The deck of a mower hangs from its carrying arms by stirrups. A stirrup has two upright side plates, one on each side of the arm, and needs a foot that ties them together and to the deck. 300 a year.

From the deck's top face:
- Side plates: inner faces 32 mm apart, 40 mm long at the deck, 4.8 mm thick, steel
- Deck: 3 mm sheet, with one 11 mm hole midway between the plates
- The arm's underside can come down to 18 mm above the deck, and whatever holds the foot must fit beneath it
- Load: 1 kN, pulling the foot up off the deck, when a deck full of wet cuttings jolts
- Rain, soil and wet grass

The foot is a plate that fills the space between the side plates, 40 × 32 mm, and is welded to both along its full length. It is cut from the same 4.76 mm S235 plate as they are, so the welds join equal thicknesses. The stirrup is zinc-plated after welding.

One 11 mm hole in the middle takes an M10 bolt down through the deck. A 1 kN pull bends the plate over its 32 mm span: 8 N m on the 109 mm³ left beside the hole is 73 MPa. The bolt's 6.4 mm head ends 11.2 mm above the deck and leaves nearly 7 mm under the arm. A socket reaches it from above before the arm is in place.

CAD program (CadQuery, mm):

```python
"""Front hanger foot."""

import cadquery as cq

T5 = 4.76
CLEAR = {3: 3.4, 4: 4.5, 5: 5.5, 6: 6.6, 8: 9, 10: 11, 12: 13.5}
SIDES = (-1, 1)
ARM_W = 30
HITCH_GAP = ARM_W + 2
FRONT_HANGER = (20, 14)
HANGER_BOLTS = {"Rear hanger": (8, [(s * 18, 0) for s in SIDES]), "Front hanger": (10, [(0, 0)])}  # bolt size, and the places of its holes


def hanger_foot(foot, d, spots):
    return (
        cq.Workplane("XY")
        .rect(2 * foot, HITCH_GAP)
        .extrude(T5)
        .faces(">Z")
        .workplane(origin=(0, 0, T5))
        .pushPoints(spots)
        .hole(CLEAR[d])
    )


result = hanger_foot(FRONT_HANGER[0], *HANGER_BOLTS["Front hanger"])
```
